A belt idler hangs under a 4 mm plate on an M8 square-neck bolt (DIN 603), and needs a distance piece between plate and idler. The bolt's head is on top of the plate. Its neck, up to 8.58 mm square and 4.4 to 5.6 mm long, slides in an 8.8 mm slot, so that the idler can be moved to tension the belt.

Datum: the plate's underside. The idler's hub, 22 mm across, has its upper face 18 mm below. An M6 jack screw, its axis 4 mm below the datum, pushes sideways on the spacer during tensioning; its tip can reach to 10 mm from the bolt's axis.

The nut then clamps all this with about 10 kN, and nothing may slip or settle. Warm air and belt dust. 2,000 a year, one in each machine.

The neck is the trap here. At its longest it stands 5.6 - 4 = 1.6 mm out of the plate, and a plain tube would land on it instead of on the plate. So the upper end has a recess 13 mm wide and 2.5 mm deep. The neck's diagonal is at most 12.1 mm, so it fits at any angle.

The rest is a sleeve 18 mm long and 20 mm across, with an 8.5 mm bore for the bolt. The outside meets the jack screw at its 10 mm reach, and stays inside the idler's 22 mm hub.

At the recess a 3.5 mm rim remains. Less the slot, it bears on about 116 mm², so 10 kN gives 86 MPa. Stainless 304 takes that without settling. It is faced, drilled, counterbored and parted off from bar in one setting.

CAD program (CadQuery, mm):

```python
"""Idler spacer. The bolt's square neck is longer than the plate is thick; the recess clears it, so that the nut clamps the spacer on the plate.
Drawn upward from the idler's hub at z = 0; the plate's underside, the brief's datum, is at z = 18."""

import cadquery as cq

SHEET = 1.5
PLATE = 4
BASE_Z, BASE_H = 32, 103
DECK_Z = BASE_Z + BASE_H
STEP_H = 53.5
BELT_Z = 52
IDLER_HUB_W = 12
IDLER_HUB_D = 20
IDLER_HOLE = 8.5
RECESS_D = 13
RECESS_H = 2.5
MOTOR_Z = DECK_Z - SHEET - STEP_H
IDLER_SPACER = MOTOR_Z - PLATE - BELT_Z - IDLER_HUB_W / 2

result = (
    cq.Workplane("XY")
    .circle(IDLER_HUB_D / 2)
    .extrude(IDLER_SPACER)
    .faces(">Z")
    .workplane()
    .cboreHole(IDLER_HOLE, RECESS_D, RECESS_H)
)
```
